This hinge end lets a drone's spray boom fold from level to upright. About the 4 mm pivot screw: the fixed fork is 10.3 mm wide inside, with cheeks that reach 9 mm out and 9 mm up and are rounded at 9 mm about the pivot in between, a floor 9 mm below the pivot and a wall 9 mm behind it that must stop the boom at either end of its 90°. The boom is a 14 x 1.5 mm tube that starts 11 mm out and has a 3.4 mm hole, parallel to the pivot, 20 mm out. A rubber friction ring, 14 mm across and 2 mm thick, sits on each side of the hinge and must be squeezed to 1.65 mm. A knock from above or below can bend the boom with 7 N m. Chemicals drip on it; 200 a year.

At 200 a year and with flats that act as stops, I mill it from 6061 and anodise it.

The tongue is 10 mm thick, which leaves 0.15 mm a side in the fork. A recess 1.5 mm deep on each face then gives each rubber ring exactly 1.65 mm of room. It is 15.5 mm wide, so the squeezed rubber can spread.

The tongue's edges lie 9 mm from the pivot: the lower one rests on the floor with the boom level, the upper one on the wall when it is upright. Its rounded end has a radius of 8.6 mm and clears both by 0.4 mm while turning.

A 10.8 mm spigot, 22 mm long, fills the tube's 11 mm bore, and a 1.5 mm collar stops the tube, 0.5 mm clear of the fork's cheeks. The bolt hole runs along the spigot's neutral axis, so 7 N m gives only about 60 MPa there.

The part in CadQuery (millimetres):

```python
"""Boom knuckle."""

import cadquery as cq

CLEAR = {3: 3.4, 4: 4.5}
BOOM_D = 14
BOOM_START = 11
BOOM_BOLT = 20
TONGUE_T = 10
TONGUE_HALF = 9
COLLAR_T = 1.5
SPIGOT_D = 10.8
SPIGOT_L = 22
BOOM_PIVOT_D = 4.1
FRICTION_SEAT = (15.5, 1.5)


def make_boom_knuckle():
    """About the boom's pivot, which lies along z here; the boom runs out along +x, and its up and down are y."""
    eye, neck = TONGUE_HALF - 0.4, BOOM_START - COLLAR_T
    collar = (
        cq.Workplane("YZ", origin=(neck, 0, 0))
        .rect(2 * TONGUE_HALF, BOOM_D)
        .extrude(COLLAR_T)
        .edges("|X")
        .fillet((BOOM_D - TONGUE_T) / 2)
    )
    tongue = (
        cq.Workplane("XY")
        .moveTo(0, eye)
        .lineTo(2, TONGUE_HALF)
        .lineTo(BOOM_START, TONGUE_HALF)
        .lineTo(BOOM_START, -TONGUE_HALF)
        .lineTo(2, -TONGUE_HALF)
        .lineTo(0, -eye)
        .threePointArc((-eye, 0), (0, eye))
        .close()
        .extrude(TONGUE_T / 2, both=True)
    )
    spigot = (
        cq.Workplane("YZ", origin=(BOOM_START, 0, 0))
        .circle(SPIGOT_D / 2)
        .extrude(SPIGOT_L)
        .faces(">X")
        .chamfer(0.3)
    )
    seat = (
        cq.Workplane("XY", origin=(0, 0, TONGUE_T / 2 - FRICTION_SEAT[1]))
        .circle(FRICTION_SEAT[0] / 2)
        .extrude(FRICTION_SEAT[1])
    )
    p = tongue.union(collar).union(spigot).cut(seat).cut(seat.mirror("XY"))
    for x, d in ((0, BOOM_PIVOT_D), (BOOM_BOLT, CLEAR[3])):
        p = p.cut(cq.Workplane("XY").center(x, 0).circle(d / 2).extrude(BOOM_D, both=True))
    return p


result = make_boom_knuckle()
```
